Design the housing for a small animal-borne battery pack; a computer's tray is screwed on top and a saddle holds it from below. We need ten a year, splash-resistant, as light as you can.

Datum: centre of the front end, y to the rear, z up. Inside go a pouch cell 35 x 66.5 x 10 mm that may swell by 1.5 mm, hung with a 2 mm pad under a 0.5 mm plate, and above that a circuit board 38 x 82.1 x 1 mm with parts up to 6 mm high. Plate and board slide in from the front. Caps close both ends, each held by two M2 screws from below, at x = ±11.5, y = 3 and 85.5. The tray's M2.5 screws come down at (10, 30.5) and (-15.5, 85).

The saddle's channel runs from y = 8 to a stop at 69, 29.6 mm wide at the top and 33.2 mm at 1.8 mm depth. Its catch, 8 mm wide, rises to 0.5 mm below the pack, with its rear face at y = 86.8. Knocks tilt the pack with 0.34 N m.

A closed tube is the stiffest light housing and has no long seam to leak. Mine is 41 x 31 mm outside, 90 mm long, with 1.2 mm walls. It is PA12, powder-printed standing, so the section, guides and dovetail come out true.

Each side has guides with two grooves: 0.8 mm high for the cell's plate and 1.4 mm for the board. The cell then hangs 1.8 mm above a flat floor, which covers its swelling.

The tray's screws need more depth than the roof has. Two 7 mm bosses hang 3.2 mm inside and stand 1 mm proud on top, where they locate the tray. Their brass inserts sit in blind holes with 0.9 mm of skin below, so water can't follow the screws in.

Underneath, two 45° rails 1.8 mm deep fit the channel, and a tooth 1.3 mm deep at the rear end meets the catch with 0.8 mm of overlap. Two 2 mm holes in the floor drain it and vent the cell.

The part in CadQuery (millimetres):

```python
"""Battery sleeve."""

import cadquery as cq

FIT = 0.2  # clearance a side on printed pieces
LEAD_IN = 0.4  # chamfer on seats and spigots
M2_CLEAR, M25_CLEAR = 2.4, 2.9  # clearance holes
M25_INSERT, M25_INSERT_LONG = 3.5, 4  # heat-set insert M2.5 x 4
PACK_W, PACK_H, PACK_R, SLEEVE_L = 41, 31, 5, 90
SLEEVE_T = 1.2
SPIGOT_L = 6
REAR_T = 1.5
REAR_Y = SLEEVE_L - REAR_T
CAP_SCREW_X, CAP_SCREW_Y = 11.5, (SPIGOT_L / 2, REAR_Y - SPIGOT_L / 2)  # from below
RAIL_W, RAIL_T = 1.5, 1  # card guides
DRAIN_D, DRAIN_Y = 2, (9, 81)  # through the floor; they also vent the cell
BOSS_H, BOSS_SKIN, PILOT_D, PILOT_H = 3.2, 0.9, 7, 1  # blind bosses through the sleeve's roof, which are pilots on top of it
ROOM_W, ROOM_H, ROOM_R = PACK_W - 2 * SLEEVE_T, PACK_H - 2 * SLEEVE_T, PACK_R - SLEEVE_T
BOARD_T = 1
BOARD_Z = 2.4
BOARD_Y = (SPIGOT_L + FIT, REAR_Y - FIT)
BOARD_TOP = BOARD_Z + BOARD_T
CARRIER_T, CARRIER_Z = 0.5, -0.5  # a hard plate between cell and board, in guides of its own; the cell has 1.8 to swell over a flat floor
SADDLE_L = 64
SADDLE_Y = 40
DOVETAIL_X = (12.5, 14.5)
DOVETAIL_H = 1.8
DOVETAIL_STOP = 3
TOOTH_L = 3
TOOTH_H = 1.3
TONGUE_W = 8
PI_HOLES = [(10, 25.5), (-15.5, 80)]
AXIS_Y = 20
TURTLE_Y = 27
CROWN_Y = -12
PACK_Y = TURTLE_Y + CROWN_Y - SADDLE_Y
PACK_HOLES = [(x, y - AXIS_Y - PACK_Y) for x, y in PI_HOLES]


def pegs(places, d, z0, z1):
    """Upright cylinders at the places (x, y)."""
    return cq.Workplane("XY", origin=(0, 0, z0)).pushPoints(places).circle(d / 2).extrude(z1 - z0)


def seat(d, depth):
    """Cutter for a flat-bottomed hole with a lead-in, its mouth at the origin."""
    return (
        cq.Workplane("XZ")
        .polyline([(0, -depth), (d / 2, -depth), (d / 2, -LEAD_IN), (d / 2 + LEAD_IN, 0), (d / 2 + LEAD_IN, LEAD_IN), (0, LEAD_IN)])
        .close()
        .revolve(360, (0, 0), (0, 1))
    )


def across(y):
    """The plane across the sleeve at y; its normal points to the front."""
    return cq.Workplane("XZ", origin=(0, y, 0))


def bar(w, h, r, y0, y1):
    """A rounded rectangle about (x, z), drawn along the sleeve."""
    return across(y1).rect(w, h).extrude(y1 - y0).edges("|Y").fillet(r)


floor, roof = -PACK_H / 2, PACK_H / 2
inner, outer = DOVETAIL_X
slots = [(CARRIER_Z, CARRIER_Z + CARRIER_T + 1.5 * FIT), (BOARD_Z - FIT / 2, BOARD_TOP + 1.5 * FIT)]
stop = SADDLE_Y + SADDLE_L / 2 - DOVETAIL_STOP

sleeve = (
    bar(PACK_W, PACK_H, PACK_R, 0, SLEEVE_L)
    .cut(bar(ROOM_W, ROOM_H, ROOM_R, 0, SLEEVE_L))
    .faces("|Y")
    .edges(
        cq.selectors.BoxSelector(
            (-ROOM_W / 2 - 0.1, -1, -ROOM_H / 2 - 0.1),
            (ROOM_W / 2 + 0.1, SLEEVE_L + 1, ROOM_H / 2 + 0.1),
            boundingbox=True,
        )
    )
    .chamfer(LEAD_IN)
)

# guides for carrier and board; their ends stop the rear cap
rail_z0, rail_z1 = slots[0][0] - RAIL_T, slots[1][1] + RAIL_T
rail_x = (ROOM_W - RAIL_W) / 2
guides = (
    across(REAR_Y)
    .pushPoints([(s * rail_x, (rail_z0 + rail_z1) / 2) for s in (-1, 1)])
    .rect(RAIL_W, rail_z1 - rail_z0)
    .extrude(REAR_Y - BOARD_Y[0])
)
for z0, z1 in slots:
    guides = guides.cut(
        cq.Workplane("YZ")
        .polyline([
            (BOARD_Y[0], z0 - LEAD_IN),
            (BOARD_Y[0] + LEAD_IN, z0),
            (REAR_Y, z0),
            (REAR_Y, z1),
            (BOARD_Y[0] + LEAD_IN, z1),
            (BOARD_Y[0], z1 + LEAD_IN),
        ])
        .close()
        .extrude(PACK_W / 2, both=True)
    )
sleeve = sleeve.union(guides)

bosses = pegs(PACK_HOLES, PILOT_D, ROOM_H / 2 - BOSS_H, roof + PILOT_H).faces(">Z").edges().chamfer(LEAD_IN)
sleeve = sleeve.union(bosses)
for x, y in PACK_HOLES:
    sleeve = sleeve.cut(seat(M25_INSERT, M25_INSERT_LONG).translate((x, y, roof + PILOT_H)))
sleeve = sleeve.cut(pegs(PACK_HOLES, M25_CLEAR, ROOM_H / 2 - BOSS_H + BOSS_SKIN, roof))

# the rails that slide into the saddle, and the tooth for its catch
dovetails = (
    across(stop)
    .polyline([(inner, floor), (inner, floor - DOVETAIL_H), (outer + DOVETAIL_H, floor - DOVETAIL_H), (outer, floor)])
    .close()
    .extrude(SADDLE_L - DOVETAIL_STOP)
    .mirror("YZ", union=True)
)
tooth = cq.Workplane("XY", origin=(0, SLEEVE_L - TOOTH_L, floor - TOOTH_H)).box(
    TONGUE_W, TOOTH_L, TOOTH_H, centered=(True, False, False)
)
sleeve = (
    sleeve.union(dovetails)
    .union(tooth)
    .cut(pegs([(s * CAP_SCREW_X, y) for s in (-1, 1) for y in CAP_SCREW_Y], M2_CLEAR, floor, floor + SLEEVE_T))
    .cut(pegs([(0, y) for y in DRAIN_Y], DRAIN_D, floor, floor + SLEEVE_T))
)

result = sleeve
```
